In a robot's forearm drive, a motor pinion beside the axis has to turn the hollow input of a strain-wave reducer, and this gear is the link between them. The pinion has 25 teeth of module 1.5, 20° pressure angle, 14.3 mm wide, 48.75 mm from the reducer's axis. The reducer's input has a flat end 54 mm across, a 36 mm bore, and six M4 threads on a 45 mm circle. A cable tube 30 mm in diameter passes through on the axis and turns separately. From that flat end to the housing's floor there are 17.5 mm, and the pinion's teeth start 0.2 mm from the flat end, on the floor's side. The gear runs at up to 2,500 rpm in grease, with peaks of 3.1 N m, starting and reversing over two shifts a day. One per robot makes 300 a year.

Centre distance and pinion settle the teeth: 2 × 48.75 / 1.5 − 25 = 40, a pitch circle of 60 mm. At 3.1 N m the tooth force is 3.1 / 0.030 = 103 N, which is little. Constant reversing wears the flanks, though, and wear becomes play, so the gear is hobbed from 16MnCr5 and case-hardened.

The face is 12 mm wide, a little less than the pinion's. With 4 mm screw heads on top it takes 16 of the 17.5 mm.

A ground spigot, 3 mm long, centres the gear in the reducer's 36 mm bore. The six screws only clamp it. Their 7 mm heads lie inside the tooth roots, which are 56 mm across. The bore is 32 mm, so the tube turns with 1 mm clear all round.

A groove round the spigot's root, 1 mm wide and 0.3 mm deep, lets the grinding wheel run out. A wheel can't reach into a sharp corner; the radius that it would leave there, with only 0.015 mm between spigot and bore, could hold the gear off the reducer's flat end. Between the groove and the 0.5 mm chamfer at its end, the spigot keeps 1.5 mm that centre the gear.

The model, in CadQuery:

```python
"""Roll gear."""

import math
import cadquery as cq

SIZE_32_BORE, SIZE_32_IN_PCD = 36, 45
ROLL_M = 1.5
ROLL_GEAR_Z = 40
ROLL_FACE = 12
FIT = 0.03
CLEAR = {3: 3.4, 4: 4.5, 5: 5.5, 6: 6.6, 8: 9, 10: 11, 12: 13.5, 16: 18}
LEAD_IN = 0.5
BACKLASH = 0.08
RELIEF_W, RELIEF_DEPTH = 1, 0.3  # groove round the spigot's root, in which the grinding wheel runs out


def sin(degrees):
    return math.sin(math.radians(degrees))


def cos(degrees):
    return math.cos(math.radians(degrees))


def flank(module, teeth, backlash):
    """One flank of a 20 degree involute tooth, root to tip, as (radius, degrees from the tooth's middle)."""
    pitch = module * teeth / 2
    base, root, tip = pitch * cos(20), pitch - 1.25 * module, pitch + module
    involute = lambda r: math.sqrt(max(r * r / base ** 2 - 1, 0)) - math.acos(min(base / r, 1))
    half = (math.pi * module - 2 * backlash) / 4 / pitch + involute(pitch)
    return [(r, math.degrees(half - involute(r))) for r in (root + (tip - root) * k / 6 for k in range(7))]


def toothed(module, teeth, backlash=BACKLASH):
    """The outline of a spur gear with a tooth on +x."""
    face = flank(module, teeth, backlash)
    tooth = [(r, -a) for r, a in face] + face[::-1]
    return [(r * cos(a + 360 * k / teeth), r * sin(a + 360 * k / teeth)) for k in range(teeth) for r, a in tooth]


ROLL_GEAR_TIP = ROLL_M * (ROLL_GEAR_Z / 2 + 1)
SPIGOT = SIZE_32_BORE / 2 - FIT / 2
ROLL_GEAR_BLANK = [
    (16, -3),
    (SPIGOT - LEAD_IN, -3),
    (SPIGOT, -3 + LEAD_IN),
    (SPIGOT, -RELIEF_W),
    (SPIGOT - RELIEF_DEPTH, -RELIEF_W),
    (SPIGOT - RELIEF_DEPTH, 0),
    (ROLL_GEAR_TIP - LEAD_IN, 0),
    (ROLL_GEAR_TIP, LEAD_IN),
    (ROLL_GEAR_TIP, ROLL_FACE - LEAD_IN),
    (ROLL_GEAR_TIP - LEAD_IN, ROLL_FACE),
    (16 + LEAD_IN, ROLL_FACE),
    (16, ROLL_FACE - LEAD_IN),
]

gaps = (
    cq.Workplane("XY")
    .circle(ROLL_M * (ROLL_GEAR_Z / 2 + 2))
    .polyline(toothed(ROLL_M, ROLL_GEAR_Z))
    .close()
    .extrude(ROLL_FACE)
)

screws = (
    cq.Workplane("XY")
    .polarArray(SIZE_32_IN_PCD / 2, 0, 360, 6)
    .circle(CLEAR[4] / 2)
    .extrude(ROLL_FACE)
)

gear = (
    cq.Workplane("XZ")
    .polyline(ROLL_GEAR_BLANK)
    .close()
    .revolve(360, (0, 0, 0), (0, 1, 0))
    .cut(gaps)
    .cut(screws)
)

result = gear
```
